The robot's sealed computer weighs 0.95 kg and stands upright in an open bay of the frame, held by a pair of these. Above and below it run stainless tubes, 25 mm square with 2.5 mm corner radii, whose facing sides are 155 mm apart. The computer's back has M4 threads, 9 mm deep, 37.5 mm above and below the middle of that gap; the screws are 10 mm long and come from outside. Jolts of 5 g put 23 N on each piece. Water and dirt reach it freely. The yearly need is 240.

A strip that stands between the two tubes gives the computer a flat back to sit on and leaves its sides open to the air. It is 304, like the tubes, so it can be welded at both ends, and it is cut by laser to the full 155 mm.

The thickness of 3.42 mm leaves 6.6 mm of each M4 screw in the 9 mm thread, so the screw neither bottoms nor hangs on a few turns. The strip is 20 mm wide. With 23 N at mid-span and free ends, the stress is about 23 MPa at mid-span and 15 MPa across a 4.5 mm hole, 40 mm from the strip's end. Those clearance holes also take up small errors from welding. There are no folds, so the strip can go in either way up.

The part in build123d (millimetres):

```python
"""Computer strap."""

from functools import cache
from build123d import *

HEAVY = 3.42
CLEAR = {3: 3.4, 4: 4.5, 5: 5.5, 6: 6.6, 8: 9}
TUBE = 25
LOW_Z = 142.5
MID_Z = 322.5
COMPUTER_HOLES = (-37.5, 37.5)
STRAP_W = 20


def outline(*corners):
    """A flat shape through corners (x, y), or (x, y, r) where they are rounded."""
    with BuildSketch() as shape:
        Polygon(*[c[:2] for c in corners], align=None)
        for x, y, r in (c for c in corners if len(c) == 3):
            fillet(shape.vertices().sort_by_distance((x, y, 0))[0], r)
    return shape.sketch


def oblong(x0, x1, y0, y1, r=0):
    return outline(*[(x, y, r) if r else (x, y) for x, y in ((x0, y0), (x1, y0), (x1, y1), (x0, y1))])


def prism(shape, start, end, plane=Plane.XY, mode=Mode.ADD):
    extrude(plane.offset(start) * shape, end - start, dir=plane.z_dir, mode=mode)


def block(x0, x1, y0, y1, z0, z1, r=0, mode=Mode.ADD):
    prism(oblong(x0, x1, y0, y1, r), z0, z1, mode=mode)


def pierce(spots, d):
    with Locations(*spots):
        Hole(d / 2)


@cache
def make_computer_strap():
    half = (MID_Z - LOW_Z - TUBE) / 2
    with BuildPart() as strap:
        block(-STRAP_W / 2, STRAP_W / 2, -half, half, 0, HEAVY)
        pierce([(0, z) for z in COMPUTER_HOLES], CLEAR[4])
    return strap.part


result = make_computer_strap()
```
